Background: the sheet-metal deck of a small field robot needs four supports, so that its load reaches the frame.

- Each support stands on a flat aluminium rail 40 mm wide, centred on it, and is fixed there for good.
- The deck's underside is 69 mm above the rail.
- A rubber pad 3 mm thick must lie between support and deck against rattling, and must stay in place when the deck is lifted off.
- Deck and payload weigh about 10 kg. On a jolt, one support may briefly take all of it at 2 g, some 200 N.
- Mud and splashes reach it.
- Make 40 a year.

The pad takes 3 of the 69 mm, so the post is 66 mm long. Strength hardly matters: a 25 x 25 x 2 tube with rounded corners has about 180 mm² of section, and 200 N gives about 1 MPa. I choose that size because its open top accepts a standard ribbed tube plug, whose rubber head serves as the pad. The plug holds itself, with no glue or screw.

On a 40 mm rail the 25 mm tube leaves 7.5 mm on each side for a fillet weld, and a 2 mm wall is practical to weld by TIG. Aluminium 6061-T6 suits the rail and needs no paint outdoors. One square saw cut at each end finishes the part.

The part in build123d (millimetres):

```python
"""Deck post."""

from build123d import *

DECK_Z = 445
SHEET = 2
FRAME_Z = 334
RAIL = 40
TUBE_R = 2
FRAME_TOP = FRAME_Z + RAIL
POST = 25
POST_WALL = 2
PAD = 3
POST_H = DECK_Z - SHEET - PAD - FRAME_TOP


def tube_section(width, height, wall):
    with BuildSketch() as section:
        RectangleRounded(width, height, TUBE_R)
        Rectangle(width - 2 * wall, height - 2 * wall, mode=Mode.SUBTRACT)
    return section.sketch


with BuildPart() as post:
    extrude(tube_section(POST, POST, POST_WALL), POST_H)

result = post.part
```
